An idler pulley turns on two ball bearings, 5 × 13 × 4 mm, stacked on the flat boss of a cast fork. We need the axle that centres their inner rings and clamps them to the boss. The boss has a reamed 5 mm hole, 3.5 mm deep, with an M3 thread below it for a screw that passes down through the axle. The inner rings are 7.6 mm across and the outer rings begin at 8 mm. The belt pulls sideways with up to 222 N, centred 4 mm above the boss. The wheel is assembled first; the axle goes in through a 10.1 mm opening in its top, and both are lowered onto the fork. Indoors, 4000 a year.

Only the inner rings may be clamped, so the head is 7.5 mm across: it bears on the 7.6 mm rings and stays clear of the outer ones. It is 1.2 mm thick and passes the 10.1 mm opening.

The shank is 4.99 mm, a push fit in bearings and fork. It runs 8 mm through the two bearings and 2.5 mm into the 3.5 mm hole, so it cannot bottom before the rings are tight. A 3.2 mm bore lets the M3 screw through.

That bore leaves a tube, so I check it as if it carried everything alone: 222 × 4 = 890 N mm on a section modulus of 10.1 mm³ is 88 MPa. Stainless 303 takes that easily and machines freely. All diameters share one axis, so the pin is turned, drilled and parted off the bar in one chucking. A 0.3 mm chamfer leads it in.

The model, in build123d:

```python
"""Idler pin. A hollow axle, its head on z = 0: the screw through it clamps the inner rings on the fork's boss."""

from build123d import *

LEAD_IN = 0.3
BELT_Z = 32
PULLEY_W = 11
PULLEY_Z0 = BELT_Z - PULLEY_W / 2
SPIGOT_L = 1.5
IDLER_BEARING = (5, 13, 4, 7.6)
IDLER_Z0 = PULLEY_Z0 + SPIGOT_L  # the inner rings are clamped between the fork's boss and the pin's head
IDLER_Z1 = IDLER_Z0 + 2 * IDLER_BEARING[2]
PIN_D, PIN_BORE, PIN_HEAD_D, PIN_HEAD_T, PIN_PILOT = 4.99, 3.2, 7.5, 1.2, 2.5  # 5 g6, a push fit in the bearings and the fork

bore, pin, head, end = PIN_BORE / 2, PIN_D / 2, PIN_HEAD_D / 2, IDLER_Z0 - IDLER_Z1 - PIN_PILOT
with BuildPart() as axle:
    with BuildSketch(Plane.XZ):
        Polygon((bore, end), (pin - LEAD_IN, end), (pin, end + LEAD_IN), (pin, 0), (head, 0), (head, PIN_HEAD_T), (bore, PIN_HEAD_T), align=None)
    revolve(axis=Axis.Z)

result = axle.part
```
